Under the diaphragms of a vacuum valve, a stem carries the plastic seat down to its floor and back. Heights are from the seat's face when open.

- Floor at -0.5: the stroke is 0.5 mm.
- Bores to run in: 11.5 mm up to 3.3, then 17 mm up to 17.4.
- A return spring, 12 mm inside and 16.4 mm outside, stands from 3.3 to 16.1 and pushes up with 95 to 107 N.
- The diaphragms' centre rests on the stem at 18.35. Their dome falls 0.35 mm over 18.2 mm. They press with up to 270 N.
- Seat: 8.04 mm across, 3 mm high, tapering to 7.1 mm over its lowest 1.5 mm. It must be held for good.
- Gas passes along the stem. No air may stay trapped at 1e-8 mbar.
- 300 a year.

The seat must land square, yet gas has to get past the stem. So it is guided on corners, not on full cylinders. I turn it from 316L hexagon bar, 16 mm across flats. The head keeps the six flats, with corners at 16.94 mm in the 17 mm bore. The shank is 11.44 mm with four milled flats, 9.8 mm apart. Each guide has 0.06 mm of play. Both guides and the pocket are turned in one chucking.

The spring bears under the head at 16.1 mm. The head's top has a 60 mm crown, so the diaphragms rest on a smooth curve instead of an edge.

The seat sits in an 8 mm pocket whose thin rim is crimped onto its taper. Behind it a 2 mm drilling meets a 1.5 mm cross hole, which lets out the air that the pocket would trap.

The model, in build123d:

```python
"""Lower stem, drawn from the seat's face up.

LEDGE_Z, SPRING_Z, FLOOR_Z and SEAT_Z are heights from the valve's port axis, 4 mm below the open seat's face.
"""

from math import radians, sqrt, tan
from build123d import *

RUNNING = 0.06  # play of the guides, off the shaft
LEDGE_Z = 22
CHAMBER_D, SPRING_Z, SUMP_D, FLOOR_Z = 17, 7.3, 11.5, 3.5  # the seat closes on the sump's floor
LIFT = 0.5
NOSE_D, NOSE_Z, FLATS_Z = 9.6, 2.1, 9  # heights from the seat's face
SHANK_AF, SHANK_D = 9.8, SUMP_D - RUNNING  # the corners guide it square to the floor, the flats pass the gas
HEAD_AF, HEAD_D = 16, CHAMBER_D - RUNNING  # the upper guide; its flats vent the room above
HEAD_R, HEAD_TOP_D, HEAD_DROP = 60, 14, 0.7
POCKET_D, POCKET_Z, CRIMP = 8, 0.5, 0.3  # the pocket's rim is closed onto the seat's cone
VENT_D, VENT_CROSS_D, VENT_Z = 2, 1.5, 4.8  # no air stays behind the seat
SEAT_H = 3
SEAT_CONE = 1.5
SPRING_L = 12.8
DOME_H = 0.35
SEAT_Z = FLOOR_Z + LIFT
HEAD_Z = SPRING_Z + SPRING_L - SEAT_Z
LOWER_STEM_L = LEDGE_Z + DOME_H - SEAT_Z


def turned(*points, axis=Axis.Z, mode=Mode.ADD):
    """Revolves an outline of (diameter, place along the axis) into the part being built."""
    corners = [(d / 2, 0, z) if axis == Axis.Z else (z, 0, d / 2) for d, z in points]
    return revolve(Face(Wire.make_polygon(corners)), axis, mode=mode)


def sag(radius, d):
    """The height of a crown of that radius over that diameter."""
    return radius - sqrt(radius**2 - d**2 / 4)


def drill_point(d):
    return d / 2 / tan(radians(59))


def drilled(at, along, d, depth):
    """Cuts a blind hole that ends in a 118 degree point."""
    outline = [(0, 0, 0), (d / 2, 0, 0), (d / 2, 0, depth), (0, 0, depth + drill_point(d))]
    hole = Solid.revolve(Face(Wire.make_polygon(outline)), 360, Axis.Z)
    add(Plane(at, z_dir=along) * hole, mode=Mode.SUBTRACT)


crimp = CRIMP

brow = (HEAD_TOP_D / 2, LOWER_STEM_L - sag(HEAD_R, HEAD_TOP_D))
with BuildPart() as stem:
    with BuildSketch(Plane.XZ):  # the head's crown lies under the dome
        with BuildLine():
            Polyline((0, LOWER_STEM_L), (0, HEAD_Z), (HEAD_D / 2, HEAD_Z), (HEAD_D / 2, LOWER_STEM_L - HEAD_DROP), brow)
            RadiusArc((0, LOWER_STEM_L), brow, HEAD_R)
        make_face()
    revolve(axis=Axis.Z)
    with BuildSketch():
        RegularPolygon(HEAD_AF / 2, 6, major_radius=False)
    extrude(amount=LOWER_STEM_L + 1, mode=Mode.INTERSECT)
    turned((0, HEAD_Z), (SHANK_D, HEAD_Z), (SHANK_D, NOSE_Z), (NOSE_D, SEAT_CONE), (NOSE_D - 2 * crimp, POCKET_Z),
           (POCKET_D - 2 * crimp, POCKET_Z), (POCKET_D, SEAT_CONE), (POCKET_D, SEAT_H), (0, SEAT_H))
    with BuildSketch():
        Circle(HEAD_D / 2)
        Rectangle(SHANK_AF, SHANK_AF, mode=Mode.SUBTRACT)
    extrude(amount=FLATS_Z, mode=Mode.SUBTRACT)
    drilled((0, 0, 0), (0, 0, 1), VENT_D, VENT_Z + VENT_D)
    with BuildSketch(Plane.XZ):
        with Locations((0, VENT_Z)):
            Circle(VENT_CROSS_D / 2)
    extrude(amount=NOSE_D, both=True, mode=Mode.SUBTRACT)

result = stem.part
```
